- Carries the coil of a 36 V contactor magnet and its two screw terminals.
- Datum: coil axis; x along it from the middle of the open magnet gap, z up, f towards the front.
- Two E-cores enter from both ends. Centre legs are 10 x 10 mm; outer legs start at z ±12.5. The fixed yoke's face is at x -13; the moving one comes to x 10.
- Coil: 1,200 turns of 0.236 mm enamelled wire, at 54% copper fill.
- Terminals: M3 screws at x 17.4, z ±17.5, seats at f 26. Each has a leg 4 x 1 mm at z ±13.1, running back to f 8.2 for soldering. A driver pushes with 50 N.
- A sliding carrier runs in front of f 12. Its finger, 4 x 7 mm at the root, passes back at x 14.9 to 18.9 and moves 3 mm towards -x.
- Case floor at f -11.8; the front edges of its top and bottom walls, at f 9, lie behind the terminals; hot coil, 55 °C cabinet; 300,000 a year.

Coil and terminals take their position from this piece, and the carrier its depth, so one moulding holds them in line. Glass-filled PBT suits the warm coil and insulates it.

The tube's walls are 0.9 to 1 mm thick. Its bore is 10.6 mm square at the ends and 10.4 mm in the middle, where two core slides meet, so the moving leg keeps 0.2 mm a side. Flanges at x -13 and 9.6 leave 20.2 mm for wire. The coil needs 1,200 x 0.0437 / 0.54 = 97 mm², a build of 4.8 mm, which stays inside the flanges, whose edges are about 12 mm from the axis. The tube's corners are rounded 1 mm under the wire.

Shelves at f 12 support the carrier, with an 8 mm wide opening for its finger. Two arms 6.8 mm wide rise to f 26 and carry the terminals in tight slots, each opening into a groove for the solder tail. The arms are cored from behind. Their outer walls stand on the case's edges at f 9, which back them against the driver's push. Slots in the right flange let the wire ends out.

CAD program (CadQuery, mm):

```python
"""Bobbin. x and z count from the datum; y runs back from the case's front face, with the coil axis at y 40, so f = 40 - y."""

from math import radians, tan
import cadquery as cq

WIDTH = 45
WALL, DRAFT, PLAY = 1.2, 0.5, 0.2
HALF = WIDTH / 2
INNER = HALF - WALL
PITCH = 8.7
COIL_BAY = 2 * PITCH
COIL_SCREW_Z = 17.5
SEAM = 31
RAIL_Y = 53
FLOOR_Y = RAIL_Y - WALL
DECK = (14, 15.2)
CHAMBER_Z = 13.45
WELL_W = 4.2
WELL_END = 20.3
STROKE = 3
STRIP, BEND_R = 1, 0.8
SEAT_Y = DECK[0] - STRIP
LEG_W = 4
TAIL_Z = 13.1
TIGHT = 0.04
BITE = 0.2
FINGER_X = (15.4, 18.4)
FINGER_ROOT = (4, 7)
MAGNET_Y = 40
STACK = 10
E_BACK = 19.5
YOKE = 6.5
CENTRE_LEG = 10
BOBBIN_X, BOBBIN_Z, SHELF_Y = (YOKE - E_BACK, 9.6), 12, (28, 29.2)
COIL_X = (BOBBIN_X[0] + WALL, BOBBIN_X[1] - WALL)
FORMER = (STACK + 2 * WALL, CENTRE_LEG + 2 * WALL)
ARM_W, ARM_Z, ARM_LIP_Z = 6.8, (11.4, 22.4), (20.1, 21.1)
ARM_CORE_W, ARM_CORE_Z, ARM_GROOVE_Z = 4.5, (14.8, 21.1), (ARM_Z[0] - 0.3, TAIL_Z + STRIP / 2 + PLAY)
LEAD_Y = 32.6
LEAD_SLOT = (5, 13)


def about(size, middle=0):
    return middle - size / 2, middle + size / 2


def lean(length):
    return length * tan(radians(DRAFT))


def block(x, z, y, mirror=False, draft=DRAFT, radius=0):
    """A drafted block or pocket over x and z, from its root y[0] to its tip y[1]; optionally mirrored in z."""
    way = 1 if y[1] > y[0] else -1
    centres = [(sum(x) / 2, -way * k * sum(z) / 2) for k in ((1, -1) if mirror else (1,))]
    root = cq.Sketch().push(centres).rect(x[1] - x[0], z[1] - z[0]).reset()
    if radius:
        root = root.vertices().fillet(radius).reset()
    plane = cq.Plane(origin=(0, y[0], 0), xDir=(1, 0, 0), normal=(0, way, 0))
    return cq.Workplane(plane).placeSketch(root).extrude(abs(y[1] - y[0]), taper=draft)


def terminal_pockets(x, screw_z, leg_z):
    """Behind the upper and lower screw seats: a well for collar and screw, a slot for the barbed anchor, and room for its bend."""
    well = block(about(WELL_W, x), about(WELL_W, screw_z), (DECK[0], WELL_END), mirror=True, radius=WALL)
    slot = block(about(LEG_W - TIGHT + lean(WELL_END - DECK[0]), x), about(STRIP + 0.1, leg_z), (DECK[0], WELL_END), mirror=True)
    bend = block(
        about(LEG_W + 2 * BITE + 0.1, x),
        about(abs(leg_z - screw_z) + STRIP + PLAY, (leg_z + screw_z) / 2),
        (SEAT_Y, DECK[0] + BEND_R),
        mirror=True,
    )
    return well, slot, bend


def former_section():
    """The outside of the bobbin's tube, drafted to both sides of its middle."""
    y, z = FORMER[0] / 2, FORMER[1] / 2
    points = [(-y, lean(y) - z), (0, -z), (y, lean(y) - z), (y, z - lean(y)), (0, z), (-y, z - lean(y))]
    return cq.Sketch().polygon(points + points[:1]).vertices("<X or >X").fillet(1).reset()


front = SHELF_Y[0]

# Flanges and tube
bobbin = block(BOBBIN_X, about(2 * BOBBIN_Z), (front, FLOOR_Y))
for y in (front, FLOOR_Y):
    bobbin = bobbin.cut(
        block(about(COIL_X[1] - COIL_X[0] + 2 * lean(abs(y - MAGNET_Y)), sum(COIL_X) / 2), about(2 * BOBBIN_Z + 2), (y, MAGNET_Y))
    )
tube = (
    cq.Workplane("YZ", origin=(COIL_X[0] - 0.5, MAGNET_Y, 0))
    .placeSketch(former_section())
    .extrude(COIL_X[1] - COIL_X[0] + 1)
)
bobbin = bobbin.union(tube)
for x, way in zip(BOBBIN_X, (1, -1)):
    bore = (
        cq.Workplane(cq.Plane(origin=(x, MAGNET_Y, 0), xDir=(0, 1, 0), normal=(way, 0, 0)))
        .rect(STACK + 3 * PLAY, CENTRE_LEG + 3 * PLAY)
        .extrude((BOBBIN_X[1] - BOBBIN_X[0]) / 2, taper=DRAFT)
    )
    bobbin = bobbin.cut(bore)
bobbin = bobbin.cut(block((COIL_X[1] - 0.1, BOBBIN_X[1]), LEAD_SLOT, about(WALL, LEAD_Y), mirror=True, draft=0))

# Shelves on which the carrier slides
bobbin = (
    bobbin
    .union(block((PLAY - INNER, COIL_X[0] - PLAY), about(2 * CHAMBER_Z + 3), SHELF_Y))
    .union(block((COIL_X[1] + PLAY, COIL_BAY + ARM_W / 2), about(2 * CHAMBER_Z + 3), SHELF_Y))
    .cut(block((FINGER_X[0] - STROKE - 1, FINGER_X[1] + 1), about(FINGER_ROOT[1] + 1), SHELF_Y[::-1]))
)

# Arms that carry the coil terminals
for end in (DECK[0], SEAM):
    bobbin = bobbin.union(block(about(ARM_W, COIL_BAY), ARM_Z, (front, end), mirror=True))
lip = (
    cq.Workplane("YZ", origin=(COIL_BAY - (ARM_W - 0.3) / 2, 0, 0))
    .polyline([(DECK[0], ARM_LIP_Z[0]), (SEAT_Y, ARM_LIP_Z[0]), (SEAT_Y, ARM_LIP_Z[1]), (DECK[0], ARM_Z[1] - 0.15)])
    .close()
    .extrude(ARM_W - 0.3)
)
bobbin = (
    bobbin
    .union(lip)
    .union(lip.mirror("XY"))
    .cut(block(about(ARM_CORE_W, COIL_BAY), ARM_CORE_Z, (SEAM, WELL_END + WALL), mirror=True))
    .cut(block(about(LEG_W + PLAY, COIL_BAY), (COIL_SCREW_Z, ARM_LIP_Z[1] + PLAY), (SEAT_Y, DECK[0]), mirror=True))
)

# Each terminal's slot opens into a groove for its tail
for pocket in terminal_pockets(COIL_BAY, COIL_SCREW_Z, TAIL_Z):
    bobbin = bobbin.cut(pocket)
bobbin = bobbin.cut(block(about(ARM_CORE_W, COIL_BAY), ARM_GROOVE_Z, (SEAM, WELL_END), mirror=True))

result = bobbin
```
